Lid of a robot vacuum's dust bin, opened by hand at every emptying. In mm from the latch's centreline (x), the bin's front face (y, rearward) and its rim (z).

- Bin outline: x −98 to 47, the right side slanting out 6 degrees; rear arc of radius 163.2 about (0, −58).
- Seal: a foam frame 2 thick on the rim, to be squeezed by about 0.6.
- Hinge: 2 mm pins along x at y −2.7, z −2.3, through slots 8.4 wide at x −72 and 34. Opens 100 degrees.
- Rear hold: 14 degrees from the centreline toward −x, about the arc's centre, a channel, 17 wide, has its floor at radius 156.2. On it stands a step, 12 wide and 1.15 proud, with its lower edge at z −14.6. One thumb must free it with about 3 N.
- A latch cover on the rim occupies x ±14 from y 90.5 rearward.
- A filter fills the 27 next to the slanted wall, y 9 to 83, up to the rim.
- Ceiling: z 3.9.
- 60,000 a year.

A 2 mm plate lies 1.4 above the rim, which squeezes the foam by 0.6 and leaves 0.5 under the ceiling. Held only at two hinges and one catch, so thin a plate would bow and leak. Ribs 8 deep underneath keep it flat, and they run round the filter. A notch clears the latch cover.

The catch is part of the lid, in moulded ABS, and hooks 0.75 under the step. Its arm is 1.55 thick at the root, and the thumb pulls at a tab about 25 below the plate. Springing the hook out by 0.95, clear of the step all the way up, strains the root by 0.95 × 3 × 25 × 1.55 / (16² × 59) = 0.7 %, with about 3 N. ABS stands that day after day, where the root is held across its width.

A window in the plate lets the mould form the hook from above. A second one, outside the arm, would save a slide there, but it would leave the root only a bridge 1.55 wide and 2 thick, held at its two ends. A pull of 3 N, 26 below the bridge's middle, twists each end with 3 × 26 / 2 = 39 N mm, on so narrow a bridge a shear of 39 / (0.22 × 2 × 1.55²) = 37 MPa. ABS yields at about 25, so the catch would crack off. The plate therefore runs on over the arm: the bridge is 5.5 wide, out to the lid's edge, and the shear is 39 / (0.26 × 5.5 × 2²) = 7 MPa. A slide from behind forms the outside of the catch. The knuckles are 8 wide, with bores of 2.15 that turn freely on the pins.

CAD program (CadQuery, mm):

```python
"""Bin lid, closed, where it lies in the robot: the bin's front face is at y 58 and its rim at z 66.1."""

import math
import cadquery as cq

THIN = 2
LEAN = 0.6  # degrees: tall walls and posts
SHUT_OFF = 3  # degrees: edges along which the halves of a mould shut on each other
PLAY = 0.2
LEAD = 0.3  # chamfer at the mouth of a bore
BODY_R = 164
RIM_R = 163.2
RIB_T = 1.4
GEAR_PIN = 2
BIN_CORNER = (47, 58)
BIN_X = -98
BIN_WEDGE = 6
LID_Z = 67.5
LID_HINGES_X = (-72, 34)
LID_AXIS = (55.3, 63.8)
KNUCKLE_R = 2.4
KNUCKLE_W = 8
CATCH_ANGLE = 14
CATCH_Z = 51.5
CATCH_W = 12
LID_CHANNEL = 7
BARB_Y, CATCH_FOOT_Z = 0.25, CATCH_Z - 11
CATCH_WINDOW = (BARB_Y - (LID_Z - CATCH_Z) * math.tan(math.radians(SHUT_OFF)), 1.35)  # in the lid: the mould forms the barb through it
CATCH_UNDERSIDE = [(BARB_Y, CATCH_Z), (BARB_Y, CATCH_Z - 0.5), (1.5, CATCH_Z - 3), (4.6, CATCH_FOOT_Z + 2), (4.65, CATCH_FOOT_Z)]
LID_RIBS = [((-90, 66), (38, 66)), ((-90, 66), (-90, 122)), ((-90, 118), (16, 118)), ((-62, 142.3), (48, 142.3)), ((16, 66), (16, 142.3)), ((-37, 66), (-37, 143.5))]  # keep it flat on its gasket
LID_RIB_H = 8
LATCH_W = 25
LATCH_Y = (150, 160)
CAP_X, CAP_Y = LATCH_W / 2 + 1.5, LATCH_Y[0] - 1.5
CATCH_FRAME = cq.Location((0, 0, 0), (0, 0, 1), CATCH_ANGLE) * cq.Location((0, RIM_R - LID_CHANNEL, 0))  # on the floor of the channel, with y pointing out


def block(x0, x1, y0, y1, z0, z1, angle=0):
    """A drafted block whose outline lies at z0."""
    base = cq.Workplane("XY", origin=((x0 + x1) / 2, (y0 + y1) / 2, z0))
    return base.rect(x1 - x0, y1 - y0).extrude(z1 - z0, taper=angle)


def across(profile, x0, x1):
    """Extrudes a profile of (y, z) along x."""
    return cq.Workplane("YZ", origin=(x0, 0, 0)).polyline(profile).close().extrude(x1 - x0)


def pin_core(d, x, y, z, half):
    """What a slide's pin takes out along x, on its way out from the middle; it has a lead-in at its mouth."""
    out = math.copysign(1, x)
    profile = [(-half - 0.3, 0), (-half - 0.3, d / 2), (half - LEAD, d / 2), (half + LEAD, d / 2 + 2 * LEAD), (half + LEAD, 0)]
    return (
        cq.Workplane("XY", origin=(x, y, z))
        .polyline([(out * u, r) for u, r in profile])
        .close()
        .revolve(360, (0, 0, 0), (1, 0, 0))
    )


top, half, (y, z) = LID_Z + THIN, CATCH_W / 2, LID_AXIS
r, foot = KNUCKLE_R - 0.05, CATCH_FOOT_Z

# The plate: the bin's three straight sides, and the rim at the rear
rear = BODY_R + 10
rear_x = BIN_CORNER[0] + (rear - BIN_CORNER[1]) * math.tan(math.radians(BIN_WEDGE))
lid = (
    cq.Workplane("XY", origin=(0, 0, LID_Z))
    .polyline([(BIN_X, BIN_CORNER[1]), BIN_CORNER, (rear_x, rear), (BIN_X, rear)])
    .close()
    .extrude(THIN)
    .edges("|Z and <Y")
    .fillet(4)
    .intersect(cq.Workplane("XY", origin=(0, 0, LID_Z)).circle(RIM_R).extrude(THIN))
    .cut(block(-CAP_X - PLAY, CAP_X + PLAY, CAP_Y - PLAY, BODY_R + 2, LID_Z, top))
)

for (x0, y0), (x1, y1) in LID_RIBS:
    lid = lid.union(block(x0 - RIB_T / 2, x1 + RIB_T / 2, y0 - RIB_T / 2, y1 + RIB_T / 2, LID_Z, LID_Z - LID_RIB_H, LEAN))

# Hinges
arm = across(
    [(y - KNUCKLE_R, LID_Z), (BIN_CORNER[1] + 1, LID_Z), (BIN_CORNER[1] + 1, top), (y - KNUCKLE_R + 2, top), (y - KNUCKLE_R, top - 1)],
    -KNUCKLE_W / 2,
    KNUCKLE_W / 2,
)
knuckle = (
    across([(y - KNUCKLE_R, LID_Z), (y - r, z - r), (y + r, z - r), (y + KNUCKLE_R, LID_Z)], -KNUCKLE_W, KNUCKLE_W)
    .edges("|X and <Z")
    .fillet(r - 0.1)
    .intersect(block(-KNUCKLE_W / 2, KNUCKLE_W / 2, y - 5, y + 5, LID_Z, z - 3, LEAN))
)
for x in LID_HINGES_X:
    lid = lid.union(arm.translate((x, 0, 0))).union(knuckle.translate((x, 0, 0)))

# From the window out to its edge the plate is whole, and holds the catch's root
window = block(-half - 0.1, half + 0.1, *CATCH_WINDOW, LID_Z, top)
lid = lid.cut(window.val().moved(CATCH_FRAME))

# The catch ends in a tab that a thumb pulls out with 3 N; its arm is then strained by 0.7 %. A slide from behind forms its outside
catch = across(
    [(CATCH_WINDOW[1], LID_Z), (1.18, CATCH_Z), *CATCH_UNDERSIDE, (6.2, foot), (6.15, foot + 2.6), (3.1, CATCH_Z - 2.2), (2.9, LID_Z)],
    -CATCH_W,
    CATCH_W,
).intersect(block(-half, half, -2, 10, LID_Z, foot, SHUT_OFF))  # narrows toward its tab
lid = lid.union(catch.val().moved(CATCH_FRAME))

for x in LID_HINGES_X:
    lid = lid.cut(pin_core(GEAR_PIN + 0.15, x, *LID_AXIS, KNUCKLE_W / 2))

result = lid
```
